- Basin and base of a disinfectant fogger, under its tank. Origin: middle of the underside; x rearward, y right, mm.
- Tank, 372 by 300, 200 N full: locating step 328 by 256, 11 deep, corners R28, front left R48. M5 screws (±176, ±75). Foam gasket 6 thick on a 313 by 193 line, squeezed by 2.
- Fogging module, from below at (8, 0): window 94, six M4 on a 104 circle, 28 deep; needs air beneath.
- Fan with filter, 60 square, 29 deep, at (112, 0): its outlet stays above 41 of liquid.
- Float, 64 across, at (−90, 46).
- Level switches M10 (−32, ±66); socket M10 (96, −50).
- Weld-in fittings: drain (−95, 0), hole 20; overflow (104, 68), hole 18; kerb round the fan's outlet (112, 0), hole 57, 12 high, which keeps overflowing liquid out of the fan. Hoses leave downward at (82, 101) and to the right at x −95, then up to a clip, whose 4.2 tapping screw is in the right side at x −81, 115 up.
- Tray below: dowels 16 by 12 high (−70 and 135, ±110), M5 nuts (30, ±114).
- 300 yearly.

A basin inside a skin, with room between them for module, fan and hoses, is a hollow body. At 300 a year, rotational moulding in HDPE makes it in one piece from a cheap tool, and the material stands the disinfectant. It asks for an even 4 mm wall, rounded edges and 2 degrees of draft on the cores.

The basin's floor is at 40. The module seats under it at 36, so 8 mm of air remain below. The fan hangs under a ledge at 112, which is 31 above 41 mm of liquid. An opening of 278 by 168 in the underside lets both in.

The seat is 332 by 260, so the tank's step has 2 mm of play all round; its odd corner allows one way in only. Moulded faces scatter, so the gasket lies in a routed groove, 1.5 deep. The tank's M5 rivet nuts are hexagonal and sit in routed hexagonal holes, as round ones could spin in soft plastic.

The model, in FreeCAD:

```python
"""Atomizer housing."""

import FreeCAD as App
import Part
from FreeCAD import Vector
import math

UP = Vector(0, 0, 1)
DOWN = Vector(0, 0, -1)
LEFT = Vector(0, -1, 0)


def pairs(xs, y):
    """A left and a right point at each x."""
    return [(x, side * y) for x in xs for side in (-1, 1)]


def ring(radius, count, start=0):
    return [(radius * math.cos(a), radius * math.sin(a)) for a in (math.radians(start + 360 * k / count) for k in range(count))]


def about(centre, points):
    return [(centre[0] + x, centre[1] + y) for x, y in points]


CLEAR = {3: 3.4, 4: 4.5, 5: 5.5, 6: 6.6}  # ISO 273 clearance holes
DOWEL_XS = (0, 205)
DOWEL_Y = 110
DOWELS = pairs(DOWEL_XS, DOWEL_Y)
DOWEL_D = 16
BODY_X = 70
BODY_L = 372
BODY_W = 300
HOUSING_H = 146
BEVEL = 22
BLEND = 12
SEAM_R = 4
WALL = 4
DRAFT = 2  # degrees, on the cores that the mouldings shrink on to
SEAT = (332, 260, 30)
SEAT_DEEP = 13.5
KEY_R = 50
WELL_FRONT, WELL_REAR, WELL_END, WELL_Y, WELL_Z, LEDGE_Z = -145, 73, 148, 85, 40, 112  # basin and fan ledge
HATCH_X, HATCH = 9, (278, 168, 16)  # opening in the underside
TANK_SCREWS = pairs((-176, 176), 75)
NUT_FLATS, NUT_CORNER = 7, 1  # their rivet nuts are hexagonal, and can't turn in their routed holes
HOUSING_SCREWS = pairs((30,), 114)
KEY_WAY_D = 22
GASKET = (313, 193, 14)
GROOVE_W = 6
GROOVE_DEEP = 1.5
MIST_X = 8
MIST_WINDOW = 94
MIST_HOLES = ring(52, 6, 30)
FAN_X = 112
FAN_BORE = 57
FAN_HOLES = pairs((-25, 25), 25)
FLOAT_SWITCHES = pairs((-32,), 66)
OVERFLOW_AT = (104, 68)
OVERFLOW_HOLE = 18
DOWNPIPE_AT = (152, 101)
HOSE_WAY_D = 22
DRAIN_AT = (-95, 0)
DRAIN_SLOT = (20, 139, 50)
DRAIN_HOLE = 20
HOSE_CLIP_Z = 115
HOSE_CLIP_ARM = 14
HOSE_CLIP_PILOT = 3.2
FEED_SOCKET_AT = (96, -50)  # the M10 socket stands on the fan's ledge


def at(z, points):
    return [(x, y, z) for x, y in points]


def prism(points, way):
    """The polygon through the points, extruded that way."""
    corners = [Vector(*point) for point in points]
    return Part.Face(Part.makePolygon(corners + corners[:1])).extrude(way)


def rounded_rectangle(length, width, radii, z=0):
    """A centred outline; its radii run anticlockwise from the corner at +x, +y."""
    arcs = []
    for k, (x, y) in enumerate([(1, 1), (-1, 1), (-1, -1), (1, -1)]):
        centre = Vector(x * (length / 2 - radii[k]), y * (width / 2 - radii[k]), z)
        arcs.append(Part.ArcOfCircle(Part.Circle(centre, UP, radii[k]), math.radians(90 * k), math.radians(90 * k + 90)))
    edges = []
    for arc, following in zip(arcs, arcs[1:] + arcs[:1]):
        edges += [arc.toShape(), Part.LineSegment(arc.EndPoint, following.StartPoint).toShape()]
    return Part.Wire(edges)


def pierce(d, points, way=UP, reach=5):
    """Holes through the wall on which the points lie."""
    return [Part.makeCylinder(d / 2, 2 * reach, Vector(*point) - way * reach, way) for point in points]


def window(centre, width, height, radius, reach=5):
    """A round-cornered opening through the level wall on which the centre lies."""
    opening = Part.Face(rounded_rectangle(width, height, [radius] * 4, -reach)).extrude(UP * (2 * reach))
    return opening.translated(centre)


def rounded(radius, inset):
    """An outside edge's radius as seen that far inside the moulding; the melt pools in what would be sharp."""
    return max(radius - inset, 1.5)


def level(body, z):
    """The edge loops at that height, from the outermost inward."""
    faces = [face for face in body.Faces
             if isinstance(face.Surface, Part.Plane) and abs(face.normalAt(0, 0).z) > 0.9999 and abs(face.CenterOfMass.z - z) < 0.01]
    return sorted((wire for face in faces for wire in face.Wires), key=lambda wire: -wire.Length)


def bevelled(high, inset):
    """Half of the atomizer's skin, bevelled at its bottom and rounded at the seam."""
    length, width, top = BODY_L - 2 * inset, BODY_W - 2 * inset, high - inset
    half = Part.makeBox(length, width, high - 2 * inset, Vector(-length / 2, -width / 2, inset))
    half = half.makeChamfer(BEVEL - inset * (2 - math.sqrt(2)), [edge for edge in half.Edges if edge.CenterOfMass.z < top - 0.01])
    half = half.makeFillet(BLEND - inset, [edge for edge in half.Edges if edge.CenterOfMass.z < top - 0.01])
    return half.makeFillet(rounded(SEAM_R, inset), level(half, top)[0].Edges)


def drafted(high):
    return high * math.tan(math.radians(DRAFT))


def cross_edges(body, points):
    """The edges along y that pass through those (x, z) points."""
    return [edge for edge in body.Edges if any(edge.CenterOfMass.distanceToPoint(Vector(x, 0, z)) < 0.01 for x, z in points)]


def basin(inset):
    """The well that holds the liquid, with the fan's ledge behind it."""
    floor, ledge, top = WELL_Z - inset, LEDGE_Z - inset, HOUSING_H + 10
    front, rear, end, side = WELL_FRONT - inset, WELL_REAR + inset, WELL_END + inset, WELL_Y + inset
    brink, open_by = (rear + drafted(ledge - floor), ledge), drafted(top - floor)
    section = [(front - open_by, top), (front, floor), (rear, floor), brink, (end, ledge), (end + drafted(top - ledge), top)]
    well = prism([(x, -BODY_W / 2, z) for x, z in section], Vector(0, BODY_W, 0))
    well = well.makeFillet(6 - inset, cross_edges(well, [brink]))
    well = well.makeFillet(8 + inset, cross_edges(well, [(front, floor), (rear, floor), (end, ledge)]))
    section = [(-side - open_by, top), (-side, floor), (side, floor), (side + open_by, top)]
    well = well.common(prism([(-BODY_L / 2, y, z) for y, z in section], Vector(BODY_L, 0, 0))).removeSplitter()
    flanks = [face for face in well.Faces if isinstance(face.Surface, Part.Plane) and abs(face.normalAt(0, 0).y) > 0.9]
    return well.makeFillet(7 + inset, [edge for flank in flanks for edge in flank.Edges if edge.CenterOfMass.z < top - 1])


def seat_outline(grown, z):
    """The plan of the tank's seat, grown by so much all round; the odd corner is the front left."""
    radii = [radius + grown for radius in (SEAT[2], SEAT[2], KEY_R, SEAT[2])]
    return rounded_rectangle(SEAT[0] + 2 * grown, SEAT[1] + 2 * grown, radii, z)


def housing_body(inset):
    top, ledge = HOUSING_H - inset, HOUSING_H - SEAT_DEEP - inset
    body = bevelled(HOUSING_H, inset)
    body = body.cut(Part.makeLoft([seat_outline(inset + drafted(SEAT_DEEP), top), seat_outline(inset, ledge)], True, True))
    body = body.makeFillet(3 + inset, level(body, ledge)[0].Edges)
    body = body.makeFillet(rounded(SEAM_R, inset), level(body, top)[1].Edges)
    body = body.cut(basin(inset))
    return body.makeFillet(rounded(SEAM_R, inset), level(body, ledge)[1].Edges)


def gasket_groove(wide, z):
    length, width, radius = GASKET
    outer = Part.Face(rounded_rectangle(length + wide, width + wide, [radius + wide / 2] * 4, z))
    inner = Part.Face(rounded_rectangle(length - wide, width - wide, [radius - wide / 2] * 4, z))
    return outer.extrude(DOWN * GROOVE_DEEP).cut(inner.extrude(DOWN * GROOVE_DEEP))


def nut_hole(deep):
    """A hexagonal hole, down from the origin."""
    hexagon = prism(at(0, ring(NUT_FLATS / 2 / math.cos(math.radians(30)), 6, 30)), DOWN * deep)
    return hexagon.makeFillet(NUT_CORNER, [edge for edge in hexagon.Edges if abs(edge.CenterOfMass.z + deep / 2) < 0.01])


SEAT_Z, HOSE_WAY = HOUSING_H - SEAT_DEEP, about((-BODY_X, 0), [DOWNPIPE_AT])[0]
HOSE_CLIP_SCREW = (DRAIN_AT[0] + HOSE_CLIP_ARM, BODY_W / 2, HOSE_CLIP_Z)
HOUSING_HOLES = [(DOWEL_D + 1, at(0, about((-BODY_X, 0), DOWELS)), UP), (CLEAR[5] + 1, at(0, HOUSING_SCREWS), UP), (HOSE_WAY_D, at(0, [HOSE_WAY]), UP),
                 (CLEAR[4], at(WELL_Z, about((MIST_X, 0), MIST_HOLES)) + at(LEDGE_Z, about((FAN_X, 0), FAN_HOLES)), DOWN),
                 (10.2, at(WELL_Z, FLOAT_SWITCHES) + at(LEDGE_Z, [FEED_SOCKET_AT]), DOWN), (DRAIN_HOLE, at(WELL_Z, [DRAIN_AT]), DOWN), (OVERFLOW_HOLE, at(LEDGE_Z, [OVERFLOW_AT]), DOWN),
                 (KEY_WAY_D, at(SEAT_Z, HOUSING_SCREWS), DOWN), (HOSE_CLIP_PILOT, [HOSE_CLIP_SCREW], LEFT)]

slot_w, slot_y, slot_h = DRAIN_SLOT
housing = housing_body(0).cut(housing_body(WALL))
cuts = [window(Vector(HATCH_X, 0, 0), *HATCH)]
cuts += pierce(MIST_WINDOW, [(MIST_X, 0, WELL_Z)])
cuts += pierce(FAN_BORE, [(FAN_X, 0, LEDGE_Z)])
cuts += [nut_hole(WALL + 1).translated(Vector(*point)) for point in at(HOUSING_H, TANK_SCREWS)]
cuts.append(gasket_groove(GROOVE_W, SEAT_Z))

# the drain hose leaves here
slot_left, slot_right, slot_end = DRAIN_AT[0] - slot_w / 2, DRAIN_AT[0] + slot_w / 2, BODY_W / 2 + slot_w
slot_arc = Part.Arc(Vector(slot_left, slot_y, 0), Vector(DRAIN_AT[0], slot_y - slot_w / 2, 0), Vector(slot_right, slot_y, 0))
slot_sides = Part.makePolygon([Vector(slot_right, slot_y, 0), Vector(slot_right, slot_end, 0), Vector(slot_left, slot_end, 0), Vector(slot_left, slot_y, 0)])
cuts.append(Part.Face(Part.Wire([slot_arc.toShape()] + slot_sides.Edges)).extrude(UP * slot_h))

for d, points, way in HOUSING_HOLES:
    cuts += pierce(d, points, way)

for tool in cuts:
    housing = housing.cut(tool)

result = housing.removeSplitter()
Part.show(result)
```
